The start switch of a small motor needs an insulating carrier that holds its live metal parts under the motor's end shield.

Take the shaft's axis as datum, x toward the carrier and y along it. The shield offers two earthed bosses, 8 mm across, at x = 27, y = ±52, for M4 screws from below. The switch parts are fixed by 3 mm rivets at x = 24, y = ±31 and ±39. On top, each pair of rivets holds a terminal that extends 4.5 mm round the rivets' centres. Its tab turns down past the carrier, with its near face at x = 36.6. Underneath is a spring leaf, 12 mm wide, that ends at y = 43.5.

The shaft is 20 mm in diameter, and the shell round everything has a 138 mm bore. The contacts press with about 4 N. The motor runs hot, at 115 or 230 V. We build 3,000 a year.

All the live parts lie along one line, so a flat strip carries them: 116 mm long, 16 mm wide and 2.5 mm thick. Phenolic laminate insulates, and it doesn't soften in a hot motor, so the rivets stay tight and the contacts keep their position. With no bends or bosses it is simply routed and drilled from sheet, and needs no mould at 3,000 a year. It must not be laser-cut: that chars the laminate's edges, and the char conducts.

The strip's width runs from 19 to 35 mm off the shaft's axis. That leaves 9 mm to the shaft on one side and lets the terminals' tabs hang 1.6 mm clear of the edge on the other. Its corners, rounded to 4 mm, stay 2.7 mm inside the shell.

The rivet holes are 3.1 mm and lie 3 mm nearer the shaft than the screw holes, which are 4.5 mm. Along the surface, at least 4.5 mm of laminate separates the live leaf and terminals from the earthed screws and bosses.

The model, in build123d:

```python
"""Switch board. The origin is the middle of its underside; x points toward the shaft, against the brief's x, so BOARD_X and LEAF_X are negative."""

from build123d import *

BOARD, BOARD_X, BOARD_SCREW_Y = (16, 116, 2.5), -27, 52
LEAF_X = -24
RIVET_D = 3
RIVET_Y = 31
RIVET_PITCH = 8
RIVET_ROW = [-RIVET_Y - RIVET_PITCH, -RIVET_Y, RIVET_Y, RIVET_Y + RIVET_PITCH]

with BuildPart() as part:
    with BuildSketch():
        RectangleRounded(*BOARD[:2], 4)
        with GridLocations(0, 2 * BOARD_SCREW_Y, 1, 2):
            Circle(2.25, mode=Mode.SUBTRACT)
        with Locations(*[(LEAF_X - BOARD_X, y) for y in RIVET_ROW]):
            Circle(RIVET_D / 2 + 0.05, mode=Mode.SUBTRACT)
    extrude(amount=BOARD[2])

result = part.part
```
